An air cylinder's speed is set by a needle in each end block. This part holds the needle and closes the hole above it. Depths are from the spot face it is tightened on.

- Block: spot face 12.7 mm across; bore 8.4 mm, 1.5 deep, for an O-ring of 6.5 mm bore and 1 mm cord; then a 5/16-32 thread to 7.4. An air passage opens at 7.9 and must stay free.
- Needle: No. 10-56 thread. Its 5.2 mm collar has its top at 3.3 when shut and must be stopped after rising 1.8.
- Needle's O-ring: 1 mm cord on a 3.8 mm root, lying between 4.1 and 5.6 when shut.
- Pressure 15 bar at proof, from below.
- Tightened to 2.5 N m with a 3/8 inch spanner.
- 2,000 a year.

The stop must be inside, where nobody can defeat it. So the needle goes in from below, and the bore ends in a shoulder 1.5 mm under the spot face that catches the collar after 1.8 mm.

The seal bore is 5.3 mm, which squeezes the needle's cord by a quarter. It has to cover the ring down to 5.6 mm and still begin with a 0.4 mm lead-in, so the shank is 6.1 mm long. That also stays clear of the air passage.

I turn it from 3/8 inch hexagon bar in free-cutting steel and zinc plate it, so the spanner faces come with the bar. The hexagon is 3.2 mm high and gives the needle 4.7 mm of thread together with the metal below it.

Under the hexagon a relief, 6.9 mm across and 1.5 mm long, ends the outer thread and seats the outer O-ring at once. Its wall is about 1 mm over the needle's thread.

The model, in FreeCAD:

```python
"""Needle body. The hexagon bears on z = 0."""

import FreeCAD as App
import Part
from FreeCAD import Vector
from math import cos, pi, radians, sin, tan

INCH = 25.4
EDGE = 0.3  # broken outer edges
BODY_THREAD = 7.94
NEEDLE_THREAD = 4.8
GROOVE_DEPTH = 0.75
VALVE_LEAD_IN, LEAD_ANGLE = 0.4, 30  # where a seal enters a bore
BOSS_D, BOSS_DEPTH = 8.4, 1.5  # gland of the body's O-ring
HEX_AF, HEX_H, HEX_CROWN = 3 / 8 * INCH, 3.2, 15
BODY_L, BODY_BORE, BODY_BORE_L = 6.1, 5.3, 4.6


def lead_in(d, z, length, angle=LEAD_ANGLE):
    """Cone that leads a seal into a bore."""
    return Part.makeCone(d / 2 + length * tan(radians(angle)), d / 2, length, Vector(0, 0, z))


def hex_crown(d, height, angle):
    """Cone that takes the corners off a hexagon, outside a top face of diameter d."""
    return Part.makeCone(d / 2 + height / tan(radians(angle)), d / 2, height)


corner_r = HEX_AF / 2 / cos(pi / 6)
corners = [Vector(corner_r * cos(i * pi / 3), corner_r * sin(i * pi / 3), 0) for i in range(6)]
hexagon = Part.Face(Part.makePolygon(corners + corners[:1])).extrude(Vector(0, 0, HEX_H))
hexagon = hexagon.common(hex_crown(HEX_AF - EDGE, HEX_H, HEX_CROWN))

# Threaded shank, whose relief holds the O-ring
shank = Part.makeCylinder(BODY_THREAD / 2, BODY_L - BOSS_DEPTH, Vector(0, 0, -BODY_L))
shank = shank.makeChamfer(EDGE, [e for e in shank.Edges if abs(e.CenterOfMass.z + BODY_L) < 1e-3])
relief = Part.makeCylinder(BOSS_D / 2 - GROOVE_DEPTH, BOSS_DEPTH, Vector(0, 0, -BOSS_DEPTH))
body = hexagon.multiFuse([relief, shank]).removeSplitter()

# Seal bore, whose shoulder keeps the needle in, and the needle's thread
body = body.cut(Part.makeCylinder(NEEDLE_THREAD / 2, BODY_L + HEX_H, Vector(0, 0, -BODY_L)))
body = body.cut(Part.makeCylinder(BODY_BORE / 2, BODY_BORE_L, Vector(0, 0, -BODY_L)))
body = body.cut(lead_in(BODY_BORE, -BODY_L, VALVE_LEAD_IN))

result = body.removeSplitter()
Part.show(result)
```
